This cover closes the sprayer's body just ahead of its nozzle panel and carries a pedestal with a bare top plate for added equipment. Lengths run forward from the tail, heights up from the ground, widths from the middle; all are to its inner face.

- **Profile, shared with the next cover:** flat at height 642 out to ±355, sloping to ±454 at 593, then down to 400.
- **Behind:** nozzle panel and corner sheets are welded to its edge at 163.
- **Ahead:** the next cover's seam is at 214. It can be cut back further in the middle, but rail feet stand on it from ±291 outward.
- **Pedestal:** foot 60 mm square, centred at 210, two M5 screws from below at (−12, −12) and (12, 12) from its centre. A stiffener is welded underneath.
- **Sides:** one M6 screw each at 195, height 432, into a welded frame.

Branches, rain, spray mix; 150 a year.

The profile is given, so the question is how to carry the pedestal. Its foot reaches to 240, but the seam is at 214. The deck therefore runs on as a tongue to 250, so that the whole foot stands on one sheet and no seam runs under it. The tongue is 572 mm wide; at ±286 it stops 5 mm short of the rail feet.

The piece is one blank of 1.5 mm 304, laser cut and folded four times: deck, two shoulders, two sides. Straight bends need no press tool at 150 a year, and 304 needs no paint where branches scrape and mix drips.

The side holes are 8.5 mm for M6 screws, because the welded frame behind them isn't exact. The pedestal's two holes are 5.5 mm, a normal fit for M5, since foot and deck are both laser cut.

The part in build123d (millimetres):

```python
"""Cowl hoop."""

import math
from build123d import *

SIDES = (-1, 1)  # left, right
X, Y, Z = Vector(1, 0, 0), Vector(0, 1, 0), Vector(0, 0, 1)
CUT = Mode.SUBTRACT
CLEAR = {3: 3.4, 4: 4.5, 5: 5.5, 6: 6.6, 8: 9, 10: 11, 12: 13.5}  # ISO 273 medium
LOOSE = {6: 8.5, 10: 13, 12: 15}  # under flange bolts, to take up the welded frame's tolerance
SKIN = 1.5
DECK_X, DECK_Z, SIDE_X, SHOULDER_Z, SKIRT_Z = 355, 642, 454, 593, 400
COWL_Y = 163
SEAM_Y, TONGUE_X, TONGUE_Y = (214, 756), 286, 250
SKIRT_SCREW_Z = 432
SKIRT_SCREWS = {"cowl": (195,), "middle": (730,), "bonnet": (1075,)}
PEDESTAL_Y = 210
PEDESTAL_SCREWS = [(s * 12, s * 12) for s in SIDES]


def spot(at, axis, toward=None):
    """A place whose z points along axis."""
    axis = Vector(axis).normalized()
    toward = Vector(toward) if toward is not None else (Y if abs(axis.X) > 0.9 else X)
    return Plane(at, toward - axis * toward.dot(axis), axis).location


def pierce(d, points, axis=Z, reach=8):
    """Round holes that reach as far to each side of their points."""
    with Locations(*[spot(p, axis) for p in points]):
        Cylinder(d / 2, 2 * reach, mode=CUT)


def fold(facets, t, side, r=None):
    """Bent sheet. Facets are the corners of its flats on one face; each later one hangs on an edge of an earlier one. The metal lies toward side from the first."""
    r, facets = r or t, [[Vector(p) for p in f] for f in facets]
    edges = [list(zip(f, f[1:] + f[:1])) for f in facets]
    turns = [sum((a.cross(b) for a, b in e), Vector()).normalized() for e in edges]
    inward = [[n.cross(b - a).normalized() for a, b in e] for n, e in zip(turns, edges)]
    normals, setback, bends = [turns[0] * math.copysign(1, turns[0].dot(Vector(side)))], {}, []

    def shared(first, second):
        along = (first[1] - first[0]).normalized()
        marks = sorted((p - first[0]).dot(along) for p in second)
        return all((p - first[0]).cross(along).length < 1e-4 for p in second) and min(marks[1], (first[1] - first[0]).length) - max(marks[0], 0) > 1

    for j in range(1, len(facets)):
        i, a, b = next((i, a, b) for i in range(j) for a, e in enumerate(edges[i]) for b, f in enumerate(edges[j]) if shared(e, f))
        onward, flange = -inward[i][a], inward[j][b]
        angle, axis, outer = onward.get_angle(flange), onward.cross(flange).normalized(), flange.dot(normals[i]) > 0
        normals.append(normals[i].rotate(Axis((0, 0, 0), axis), angle))
        setback[i, a] = setback[j, b] = (r + t * outer) * math.tan(math.radians(angle / 2))
        bends.append((i, a, j, b, angle, axis, r + t if outer else -r))
    for i, facet in enumerate(facets):
        for k, corner in enumerate(facet):
            before = (k - 1) % len(facet)
            u, v, p, q = inward[i][before], inward[i][k], setback.get((i, before), 0), setback.get((i, k), 0)
            facet[k] = corner + (u * (p - q * u.dot(v)) + v * (q - p * u.dot(v))) / (1 - u.dot(v) ** 2)
        extrude(Face(Wire.make_polygon(facet)), t, dir=normals[i])
    for i, a, j, b, angle, axis, centre in bends:
        spans = [sorted(facets[m][(k + n) % len(facets[m])].dot(axis) for n in (0, 1)) for m, k in ((i, a), (j, b))]
        p, q = (facets[i][a] + axis * (s - facets[i][a].dot(axis)) for s in (max(spans[0][0], spans[1][0]), min(spans[0][1], spans[1][1])))
        revolve(Face(Wire.make_polygon([p, q, q + normals[i] * t, p + normals[i] * t])), Axis(p + normals[i] * centre, axis), angle)


def hoop(deck, rear, front, shoulder_front=None):
    """Facets of a cover: the deck with these corners, both shoulders and both sides."""
    facets, low = [[(x, y, DECK_Z) for x, y in deck]], shoulder_front or front
    for s in SIDES:
        facets.append([(s * DECK_X, rear, DECK_Z), (s * DECK_X, front, DECK_Z), (s * SIDE_X, low, SHOULDER_Z), (s * SIDE_X, rear, SHOULDER_Z)])
        facets.append([(s * SIDE_X, rear, SHOULDER_Z), (s * SIDE_X, low, SHOULDER_Z), (s * SIDE_X, low, SKIRT_Z), (s * SIDE_X, rear, SKIRT_Z)])
    return facets


def both_halves(right):
    return right + [(-x, y) for x, y in right[::-1]]


def skirt_screws(cover):
    return [(s * SIDE_X, y, SKIRT_SCREW_Z) for s in SIDES for y in SKIRT_SCREWS[cover]]


with BuildPart() as cowl:
    deck = both_halves([(DECK_X, COWL_Y), (DECK_X, SEAM_Y[0]), (TONGUE_X, SEAM_Y[0]), (TONGUE_X, TONGUE_Y)])
    fold(hoop(deck, COWL_Y, SEAM_Y[0]), SKIN, Z)
    pierce(LOOSE[6], skirt_screws("cowl"), X)
    pierce(CLEAR[5], [(x, PEDESTAL_Y + y, DECK_Z) for x, y in PEDESTAL_SCREWS])

result = cowl.part
```
